Removable panels, two electrical mounting plates and an operator's box on a deburring machine are each held at four points. One bracket should serve all of them.

- Panels (24 points): the bracket sits in the corner between a post and a horizontal tube, and the panel lies flat on it. The screw is M6, its axis 22 mm from each tube.
- The panel's folded edges stop 56 mm from both tubes; the bracket must stay inside that.
- Electrical plates (8 points): the bracket lies flat on a sheet wall and holds the plate off it. A plate with its gear weighs about 16 kg.
- Operator's box (4 points): the bracket stands on the box's side wall, screw axis 22 mm from it.
- Panels weigh 5 kg and come off often.
- Quantity: 720 a year.

Frequent removal asks for a thread that does not wear or spin, at 22 mm from two edges. I use 6 mm S235 plate, tapped M6 directly: six full threads, and no loose nut behind a closed panel.

The blank is 50 mm square, inside the 56 mm that the panel's folds leave. Two full edges lie against post and tube and are welded there. The opposite corner carries nothing, so it is cut off by 35 mm, which opens the way past the bracket. About 12 mm of steel remains between thread and cut.

The same 6 mm is the stand-off behind the electrical plates, where each tab carries 16 × 9.8 / 4 = 39 N.

The outline is laser cut; the hole is drilled and tapped in a jig so that it keeps its 22 mm. The tab is powder coated with whatever it is welded to, its thread plugged.

The model, in build123d:

```python
"""Corner tab. The origin is on the screw's axis; the two full edges lie at x = -22 and y = -22."""

from build123d import *

TAB, TAB_T, TAB_HOLE = 50, 6, 22
Z = Vector(0, 0, 1)


def at(origin, z_dir=Z, x_dir=None):
    """A place whose own Z and X point along the given ways."""
    return Plane(origin=origin, x_dir=x_dir, z_dir=z_dir).location


def holes(points, d, normal=Z, depth=None):
    """Drills the part that is being built at these points of a face."""
    with Locations(*[at(Vector(p), normal) for p in points]):
        Hole(d / 2, depth)


with BuildPart() as tab:
    with BuildSketch() as outline:
        with Locations((-TAB_HOLE, -TAB_HOLE)):
            Rectangle(TAB, TAB, align=Align.MIN)
        chamfer(outline.vertices().sort_by(Axis((0, 0, 0), (1, 1, 0)))[-1], TAB - 15)
    extrude(amount=TAB_T)
    holes([(0, 0)], 6)

result = tab.part
```
